Each headlamp looks out through a window in the body's front sheet. Design the plate behind that window which holds the lamp and closes the opening round it.

Dimensions are from the lamp's middle, x across and z up:
- Window: 238 × 62, its centre at z = −7.
- The front sheet has two 5.5 mm holes for M5 screws, at (0, 55) and (0, −97), driven from outside.
- Lamp: 0.4 kg, with two M5 screws at x = ±88, also from outside. Its 6 mm cable leaves at the middle of its back.
- Room behind the sheet: 131 mm toward the robot's middle, and 64 mm up to the deck.

Nobody can hold a nut behind it once the body is closed. It gets spray and shaking. 120 a year.

With no hand behind the plate, every thread has to be in the plate itself. At 2 mm the sheet is too thin to tap for M5, so four 6.4 mm holes take clinch nuts: two for the lamp and two for the screws through the front sheet.

I laser-cut it flat from DC01 and coat it. The lamp weighs 0.4 kg, so 2 mm needs no folds.

The outline covers the window and then shrinks to the lower screw. It is 248 wide, so it laps the window by 5 mm at each side, and its top edge at z = 63 stays just under the deck. Below z = −46, where the window is already covered, the sides run in to a foot 36 mm wide just below the screw at −97. Corners are rounded to 5 mm. A 10 mm hole in the middle passes the cable. The plate is symmetrical, so the same one fits left and right.

The part in CadQuery (millimetres):

```python
"""Lamp carrier. From the lamp's middle: x across, y up (the brief's z). The front face is at z = 0, and the plate lies behind it, toward -z."""

import cadquery as cq

CLINCH_HOLE = {5: 6.4, 6: 8.7}
SKIN = 2
VISOR_HALF = 126
HEADLAMP_SCREWS = 88
CARRIER_SCREWS = [(0, 55), (0, -97)]  # from the headlamp's middle


def both_sides(half):
    """A whole outline from its half at +x."""
    return [*half, *[(-x, y) for x, y in reversed(half)]]


plate = (
    cq.Workplane("XY")
    .polyline(both_sides([(18, -109), (VISOR_HALF - 2, -46), (VISOR_HALF - 2, 63)]))
    .close()
    .extrude(-SKIN)
    .edges("|Z")
    .fillet(5)
    .faces(">Z")
    .workplane(origin=(0, 0, 0))
    .hole(10)
    .pushPoints([*both_sides([(HEADLAMP_SCREWS, 0)]), *CARRIER_SCREWS])
    .hole(CLINCH_HOLE[5])
)

result = plate
```
